A sheet-metal hood guards a gear pinion, and this bracket carries it. Take the pinion shaft's axis as origin, x to the rear, z up.

The hood's back is flat and 64 mm wide. It lies 76 mm from the axis and faces rearward, 35.5 degrees below the horizontal. It has four M4 nuts on its centre line, 14 and 36 mm to each side of the radial line through the axis. Behind it stands a 20 mm steel plate, its front face at x = 234. This has two 9 mm holes at z = 62, 13 mm to each side of the hood's centre plane. A key reaches them only from behind the plate, and M8 screws put in there stand 8 mm out of its front.

Keep within the hood's width. Someone may lean on the hood: allow 300 N downward at the shaft. 120 a year.

One strip of S235, 50 by 8 mm, links the two faces with two bends. It is laser cut and bent on the brake with an inside radius of 12 mm.

The screws come from behind, where no nut could be held in front, so the arm itself is tapped M8. Its 8 mm use all the thread that stands out of the plate.

The first leg lies flat on the hood's sloping back and has four 4.5 mm holes. The strip then runs level to the plate and turns up into a foot. Under a downward load the heel presses on the plate below and the screws pull above it, which suits both.

300 N at the shaft, 230 mm from the foot, bend the strip by 69 N m. Over 50 × 8²/6 = 533 mm³ that is 129 MPa, against a yield of 235.

The model, in build123d:

```python
"""Hood arm, about the pinion shaft's axis: X to the rear, but Y up; Z runs along the shaft, from the hood's centre plane."""

from collections import namedtuple
from math import cos, radians, sin
from build123d import *

MESH_ANGLE = -35.5
FOOT_SHIM_T = 4
HOOD_R = 76
HOOD_NUTS = (14, 36)
ARM_T, ARM_BEND, ARM_W, ARM_SPAN, ARM_FOOT, ARM_SCREW_AT, ARM_SCREW_PITCH = 8, 12, 50, (-44, 72), 70, 50, 26
Worm = namedtuple("Worm", "centres length top bottom width hub bore face spigot")
Drive = namedtuple("Drive", "main first offset flange_at flange_d motor_d motor_l input_way away ratios")
TILT_DRIVE = Drive(Worm(150, 340, 170, 230, 185, 200, 50, 250, 180), Worm(75, 172, 86, 119, 112, 120, 28, 140, 95),
                   275, 112, 160, 200, 390, (0, 0, 1), (0, -1, 0), (10, 40))
CLEARANCE = {4: 4.5, 5: 5.5, 6: 6.6, 8: 9, 10: 11, 12: 13.5, 16: 17.5}
DOWN = (Align.CENTER, Align.CENTER, Align.MAX)
CUT = Mode.SUBTRACT


def polar(radius, angle, centre=(0, 0)):
    return (centre[0] + radius * cos(radians(angle)), centre[1] + radius * sin(radians(angle)))


def turned(point, angle, centre=(0, 0)):
    return polar(point[1], angle + 90, polar(point[0], angle, centre))


ARM_MIDDLE = HOOD_R + ARM_T / 2
ARM_BACK = TILT_DRIVE.main.bottom + FOOT_SHIM_T
ARM_END, ARM_KNEE = (turned((ARM_MIDDLE, t), MESH_ANGLE) for t in ARM_SPAN)
ARM_HOLES = [turned((HOOD_R + ARM_T, s * t), MESH_ANGLE) for s in (-1, 1) for t in HOOD_NUTS]


def bent_section(plane, middle_line, thickness, radius):
    """The section of bent sheet about its middle line."""
    with BuildSketch(plane) as section:
        with BuildLine():
            FilletPolyline(*middle_line, radius=radius + thickness / 2)
        trace(line_width=thickness)
    return section.sketch


foot = ARM_BACK - ARM_T / 2
with BuildPart() as arm:
    line = [ARM_END, ARM_KNEE, (foot, ARM_KNEE[1]), (foot, ARM_KNEE[1] + ARM_FOOT)]
    extrude(bent_section(Plane.XY, line, ARM_T, ARM_BEND), amount=ARM_W / 2, both=True)
    with Locations(*[Plane((x, y, 0), z_dir=(*polar(1, MESH_ANGLE), 0)) for x, y in ARM_HOLES]):
        Cylinder(CLEARANCE[4] / 2, ARM_T, align=DOWN, mode=CUT)
    with Locations(*[(foot, ARM_KNEE[1] + ARM_SCREW_AT, s * ARM_SCREW_PITCH / 2) for s in (-1, 1)]):
        Cylinder(4, ARM_T, rotation=(0, 90, 0), mode=CUT)

result = arm.part
```
